- Closes the filler of a 10 L pesticide tank on a drone. Datum: the neck's rim, z up along its axis.
- Neck: an outside thread, 70 mm with 3 mm pitch, from z = −15 to the rim. A 76 mm flange lies 45 mm below the rim.
- Seal: a flat rubber ring, 70 mm outside and 2 mm thick, pressed to 1.7 mm on the rim.
- A bought rubber breather snaps into a 6 mm hole in a 4 mm wall. The pump draws 3.2 L/min, and air must follow.
- Opened and shut many times a day with wet gloves, about 2 N m.
- Pesticide and sun. 200 a year.

At 200 a year a threaded mould with an unscrewing core doesn't pay, so I turn the cap from black HDPE bar, which resists the mix; its carbon black keeps the sun from making it brittle.

The top is 4 mm thick, as the breather needs, with its 6 mm hole in the centre. Under it a recess 71 mm wide and 6 mm deep takes the seal and gives the threading tool room to run out.

The thread below is 13 mm long. About 10.7 mm of it engages, which is 3.6 turns.

The outside is 82 mm, so 2 N m needs only 2 / 0.041 = 49 N at the rim. Twelve milled flutes, 2 mm deep, keep a wet glove from slipping. They leave at least 3.5 mm of wall and stop 5 mm above the mouth, which stays a full ring.

The model, in CadQuery:

```python
"""Filler cap, closed on its neck; z = 0 is the underside of the neck's flange, 48 mm below the rim."""

import cadquery as cq

FILLER_D = 70
FILLER_H = 48
FILLER_RELIEF = (66, 6)
CAP_D, CAP_H, CAP_TOP, CAP_RIBS, CAP_VENT_D, GASKET_T, GASKET_SQUEEZE = 82, 23, 4, 12, 6, 2, 0.3
CAP_RELIEF_D, CAP_FLUTE_D, CAP_FLUTE_DEPTH, CAP_FLUTE_L = 71, 10, 2, 18

CAP_SEAT = FILLER_H + GASKET_T - GASKET_SQUEEZE
CAP_MOUTH, CAP_FLUTE_Z = CAP_SEAT + CAP_TOP - CAP_H, CAP_SEAT + CAP_TOP - CAP_FLUTE_L
CAP_PROFILE = [(CAP_VENT_D, CAP_SEAT), (CAP_RELIEF_D, CAP_SEAT), (CAP_RELIEF_D, CAP_SEAT - FILLER_RELIEF[1]), (FILLER_D, CAP_SEAT - FILLER_RELIEF[1]), (FILLER_D, CAP_MOUTH), (CAP_D, CAP_MOUTH),
               (CAP_D, CAP_SEAT + CAP_TOP - 2), (CAP_D - 4, CAP_SEAT + CAP_TOP), (CAP_VENT_D, CAP_SEAT + CAP_TOP)]

flutes = (
    cq.Workplane("XY", origin=(0, 0, CAP_FLUTE_Z))
    .polarArray((CAP_D + CAP_FLUTE_D) / 2 - CAP_FLUTE_DEPTH, 0, 360, CAP_RIBS)
    .circle(CAP_FLUTE_D / 2)
    .extrude(CAP_H)
)

cap = (
    cq.Workplane("XZ")
    .polyline([(d / 2, z) for d, z in CAP_PROFILE])
    .close()
    .revolve(360, (0, 0, 0), (0, 1, 0))
    .cut(flutes)
)

result = cap
```
